- Three joints of a robot arm have motors with the same 38 mm flange. One plate design should mount them all and let each belt be tensioned by 2 mm.
- Motor side: 30 mm pilot, 2.5 mm high; four holes for M3 on a 45 mm circle at 45°, with screws entering from the motor's side.
- Seat side: flat metal from 21 mm outward, to either side of the motor axis, along the link. The motor passes through between.
- Room: 67 mm along the link, 42 mm across it.
- The belts leave within 11° of the link's direction. The strongest pulls with 110 N, 17.7 mm above the seat.
- Quantity: 4,500 a year.

Metal to sit on exists only at the two ends, so the plate is a bridge 64 mm long and 39 mm wide, with one slot at each end, 25.5 mm from the motor axis. The slots lie along the link, close enough to every belt's direction to tension it. They are 4.5 mm wide for M4 and allow 2 mm of travel.

Two screws are enough because they stand in line with the pull. The tilting moment of 110 × 17.7 = 1,950 N mm spreads over 51 mm, which is 38 N per screw.

The plate is 4 mm S235, laser cut and zinc plated. The motor's M3 screws come from behind into threads tapped through it, more than one diameter deep, so no nuts stand under the pulley. A 30.3 mm hole clears the pilot. The corners are cut back beyond the motor's threads, and the shape is symmetrical, so it fits either way round.

The model, in CadQuery:

```python
"""Small motor plate."""

import cadquery as cq

CLEAR = {2.5: 2.9, 3: 3.4, 4: 4.5, 5: 5.5, 6: 6.6}

pilot = 30
screw_circle, screw = 45, 3  # four tapped holes for the motor

t = 4
m = 4
outline = [(20, -19.5), (32, -5), (32, 5), (20, 19.5), (-20, 19.5), (-32, 5), (-32, -5), (-20, -19.5)]
slots = [(25.5, 0), (-25.5, 0)]
TENSION = 2  # travel in the slots

result = (
    cq.Workplane("XY")
    .polyline(outline)
    .close()
    .extrude(t)
    .edges("|Z")
    .fillet(3)
    .faces(">Z")
    .workplane(origin=(0, 0, 0))
    .hole(pilot + 0.3)
    .polarArray(screw_circle / 2, 45, 360, 4)
    .hole(screw)
    .pushPoints(slots)
    .slot2D(TENSION + CLEAR[m], CLEAR[m])
    .cutThruAll()
)
```
